The lowest of three stacked shelves in a vacuum oven also holds the temperature sensor against its underside. The walls are heated, up to 220 °C.

- Stand loose on the chamber floor, which is flat to 138 mm either side of the centre line. The walls are 300 mm apart.
- Between gasket and back wall there are 500 mm of length.
- Carry a 15.8 kg tray, 200 × 400 mm.
- Carry two more shelves and their trays, 34 kg in all. Their feet stand on this part along two strips, 112 to 142 mm from the centre line and 484 mm long.
- The sensor, 6 mm thick, lies along the centre line with its axis 23 mm above the floor, and must touch the shelf. Its spring clip needs two M3 screws, 10 mm either side of the centre line and 185.5 mm behind the chamber's rim. The shelf's middle stands 254 mm behind that rim.
- Slide out by hand for wiping with isopropanol; no coating in the vacuum.
- 400 a year.

In a vacuum no air spreads the heat, so the shelf must conduct it from the walls to the tray. It is 2 mm 5052 aluminium, which conducts several times better than stainless, laser-cut, countersunk and bent, and left bare.

The section is a low table, 284 mm wide and 28 mm high, with 16 mm feet turned inward. The height puts the underside 26 mm above the floor, exactly on top of the sensor. The feet begin to bear 138 mm from the centre line, where the chamber's flat floor ends.

The tray bends the top with 155 × (280/4 − 200/8) / (400 × 2²/6) ≈ 26 MPa. Slow sag at 220 °C is still to be tested. The upper shelves stand at the edges, straight above this one's sides, so their 34 kg hardly bends it.

At 484 mm long it gives the upper shelves' feet full support and leaves 16 mm of free length. Two 3.1 mm holes, 68.5 mm ahead of the middle, take the clip's screws. In plain holes, button heads would stand 1.65 mm above the top and lift the tray off the shelf that should heat it. So both holes are countersunk from above, 90° and 6.5 mm wide, for flat-head M3 × 6 screws to ISO 7046. The countersinks go 1.7 mm into the 2 mm sheet, and the heads lie just below the top.

The part in OpenSCAD (millimetres):

```openscad
// Short shelf. The origin lies on the chamber floor under the shelf's middle; +Y points to the back wall.
// SHELF_Y and the other _Y values count from 2 mm ahead of the chamber's rim.

$fn = 96;
eps = 0.01;

THICK = 2;
LONG = 508;
WALL = 6;
RIM_Y = 2;
END_Y = RIM_Y + LONG;
BACK_Y = END_Y + WALL;
SHELF_W = 284;
SHELF_L = 484;
SHELF_Y = 256;
SHORT = 28;
SHELF_FOOT = 16;
PROBE_LONG = 300;
COPPER = 1.5;
BOSS_H = 10;
PROBE_Y = BACK_Y + BOSS_H + COPPER;
CLIP_Y = PROBE_Y - PROBE_LONG;
CLIP_HOLES = [[-10, -40], [10, -40]];
CLIP_SINK = 6.5;  // countersink for flat-head M3 screws, ISO 7046

w = SHELF_W / 2;

// Holes with a 90 degree countersink, sink wide at the points' level.
module pierce(d, sink, points) {
    for (p = points)
        translate(p) {
            cylinder(d = d, h = 7, center = true);
            translate([0, 0, -sink / 2])
                cylinder(d1 = 0, d2 = sink + 2 * eps, h = sink / 2 + eps);
        }
}

module rounded(size, r) {
    offset(r = r) offset(delta = -r) square(size);
}

// Sheet bent into a channel, with a foot turned in along each side.
module section() {
    difference() {
        translate([-w, 0])
            rounded([SHELF_W, SHORT], 2 * THICK);
        translate([THICK - w, THICK])
            rounded([SHELF_W - 2 * THICK, SHORT - 2 * THICK], THICK);
        translate([SHELF_FOOT - w, -eps])
            square([SHELF_W - 2 * SHELF_FOOT, THICK + 2 * eps]);
    }
}

difference() {
    rotate([90, 0, 0])
        linear_extrude(height = SHELF_L, center = true)
            section();
    pierce(3.1, CLIP_SINK, [for (p = CLIP_HOLES) [p[0], CLIP_Y - SHELF_Y + p[1], SHORT]]);
}
```
